On a folding lamp arm, a post must stick out sideways to carry one end of a lamp carrier. Sideways distances count from the plane between this arm and the one that crosses it.

- The arm is a stainless 304 tube, 20 × 1.5, centred at 11 mm, with an 8 mm hole through both walls.
- The crossing arm's tube begins at −1 mm and sweeps past, so nothing may touch it.
- The carrier runs on a bronze journal of 9.95 mm. The journal's end must be centred in the post, 2 mm deep, with the post's end face at 42.8.
- An M5 × 14 screw holds the journal, with 6.6 mm of it left for the post.
- The post's end face also keeps the carrier from sliding inward.
- Load: 10 N from the lamp, plus knocks; hot and wet.
- 120 a year.

The post is turned from stainless 304 bar and welded into the tube, which is the same steel.

A 7.9 mm shank goes through both walls, so the tube holds it at two points 18.5 mm apart and keeps it square while it is welded. The shank ends at the middle plane. It stands 1 mm out of the inner wall for the weld and stays 1 mm clear of the crossing arm.

At 21 mm, where it leaves the tube, the post steps up to 14 mm. The step sets its depth, and the wider end face gives the carrier a shoulder to run against. That face has a seat, 10 mm across and 2 deep, which centres the journal, so the screw only has to clamp. The M5 thread is 9 mm deep and the screw can't bottom.

The part in CadQuery (millimetres):

```python
"""Short arm stud."""

import cadquery as cq

WELD_GAP = 0.1
END_PLAY = 0.2
EDGE = 0.5
PITCH = {2.5: 0.45, 3: 0.5, 4: 0.7, 5: 0.8, 6: 1, 8: 1.25, 10: 1.5}
ARM_D = 20
ARM_SIDE = 11
STUD_D, ARM_STUD, STUD_SEAT, STUD_THREAD = 14, 8, 2, 9
SLIDE_D = 10
RAIL_X = 43


def drilled(m, depth):
    """How deep the core hole of a blind thread goes."""
    return depth + 2.5 * PITCH[m]


def stud(hole, shoulder, tip):
    face = RAIL_X - END_PLAY
    m = 5
    core = round(m - PITCH[m], 1)
    return (
        cq.Workplane("XY", origin=(0, 0, tip))
        .circle((hole - WELD_GAP) / 2)
        .extrude(shoulder - tip)
        .faces("<Z").edges().chamfer(EDGE)
        .faces(">Z").workplane()
        .circle(STUD_D / 2)
        .extrude(face - shoulder)
        .faces(">Z").edges().chamfer(0.3)
        .faces(">Z").workplane()
        .hole(SLIDE_D, STUD_SEAT)
        .copyWorkplane(cq.Workplane("XY", origin=(0, 0, face - STUD_SEAT)))
        .cboreHole(core, m, STUD_THREAD, drilled(m, STUD_THREAD))
    )


result = stud(ARM_STUD, ARM_SIDE + ARM_D / 2, 0)
```
